The end panels of a luggage robot are framed by a straight ribbed band. At top and bottom it has to turn through 90°, and this piece makes the turn. Datum: the turn's axis, along x; x from the rack's middle.

- Outer radius 90 mm, depth 35, from x 167 to the post's face at x 231, flush with the straight band at both ends. Only the upper pieces' top ends meet no band: they face the top tray's upturned end, 1 mm away.
- Ribbing continues the band's: eight grooves at 7 mm pitch, 3 wide and 1 deep, centred at x 199.
- Panel skins, 1.21 mm thick, lie flush outside and inside, on ledges from x 155 to 167. They end at x 166.5, which gives 11.5 mm of overlap and a gap of 0.5; the outer one is bonded on.
- Fixed to the post by two 4.8 mm screws at radius 72, at 20° and 70°, driven from the panel's side.
- Takes knocks from bags and feet, no frame load. Wet at times.
- One shape must serve left and right, top and bottom: 400 a year in all.

Ribs that run round a tight bend are slow to machine and can't be rolled from the band. With 400 alike a year a mould pays, so it is injection moulded in ABS.

The piece is a quarter turn of the band's outline, hollow and open toward the panel. A core forms the hollow with 1° of draft, and the screwdriver reaches in the same way. A 3 mm web closes the end at the post and takes the two screws.

Walls start at 2.6 mm at the opening and grow inward with the draft, which leaves 1.9 mm or more under the grooves. At the opening they step back by 1.21 mm, one skin's thickness, and run on as ledges about 1.4 mm thick, on which the skins lie.

Section and screw angles are symmetrical about the 45° line, so the same piece fits all eight places.

CAD program (build123d, mm):

```python
"""Band corner. A moulded quarter turn of the band about x, open toward the panel."""

from math import cos, radians, sin
from build123d import *

HALF_WIDTH = 285
POST_W = 54
INNER = HALF_WIDTH - POST_W
SKIN_T = 1.21
BAND_X, BAND_D, ARC_R = 167, 35, 90
GROOVES, GROOVE_PITCH, GROOVE_W, GROOVE_D = 8, 7, 3, 1
BAND_MID = (BAND_X + INNER) / 2
LEDGE_W, LEDGE_T, BACK_LEDGE_T, REBATE = 12, 3, 4, SKIN_T
LEDGE_X = BAND_X - LEDGE_W / 2
CORNER_WEB, CORNER_WALL, CORNER_DRAFT, CORNER_SCREW_R, CORNER_SCREW_ANGLES = 3, 2.6, 1, 72, (20, 70)
CLEAR = {2: 2.4, 3: 3.4, 4: 4.5, 5: 5.5, 6: 6.6, 8: 9, 2.2: 2.6, 4.2: 4.6, 4.8: 5.3}
MINUS_X = (-1, 0, 0)


def facing(at, out):
    """A place on a face, with z pointing out of it."""
    return Plane(at, z_dir=out).location


def bores(points, along, d, depth):
    """Round holes of that depth, from each point along a direction."""
    return [facing(p, along) * Solid.make_cylinder(d / 2, depth) for p in points]


CORNER_SCREWS = [(CORNER_SCREW_R * cos(radians(a)), CORNER_SCREW_R * sin(radians(a))) for a in CORNER_SCREW_ANGLES]


def band_outline():
    """Ribbed face at y = 0, with a ledge for a skin on each side."""
    with BuildSketch() as outline:
        with Locations((BAND_MID, -BAND_D / 2)):
            Rectangle(INNER - BAND_X, BAND_D)
        with Locations((LEDGE_X, -REBATE - LEDGE_T / 2)):
            Rectangle(LEDGE_W, LEDGE_T)
        with Locations((LEDGE_X, REBATE + BACK_LEDGE_T / 2 - BAND_D)):
            Rectangle(LEDGE_W, BACK_LEDGE_T)
        with Locations((BAND_MID, -GROOVE_D / 2)):
            with GridLocations(GROOVE_PITCH, 0, GROOVES, 1):
                Trapezoid(GROOVE_W, GROOVE_D, 55, rotation=180, mode=Mode.SUBTRACT)
    return outline.sketch


def band_corner_hollow():
    depth = INNER - CORNER_WEB - BAND_X + LEDGE_W
    with BuildSketch() as hollow:
        with Locations((BAND_X - LEDGE_W + depth / 2, ARC_R - BAND_D / 2)):
            Trapezoid(BAND_D - 2 * CORNER_WALL, depth, 90 - CORNER_DRAFT, rotation=-90)
        fillet(hollow.vertices().group_by(Axis.X)[-1], 1)
    return hollow.sketch


# the ribbed extrusion can't be bent this tight, so the band has a seam at each arc
with BuildPart() as part:
    with BuildSketch():
        with Locations((0, ARC_R)):
            add(band_outline())
        add(band_corner_hollow(), mode=Mode.SUBTRACT)
    revolve(axis=Axis.X, revolution_arc=90)
    add(bores([(INNER, y, z) for y, z in CORNER_SCREWS], MINUS_X, CLEAR[4.8], CORNER_WEB), mode=Mode.SUBTRACT)

result = part.part
```
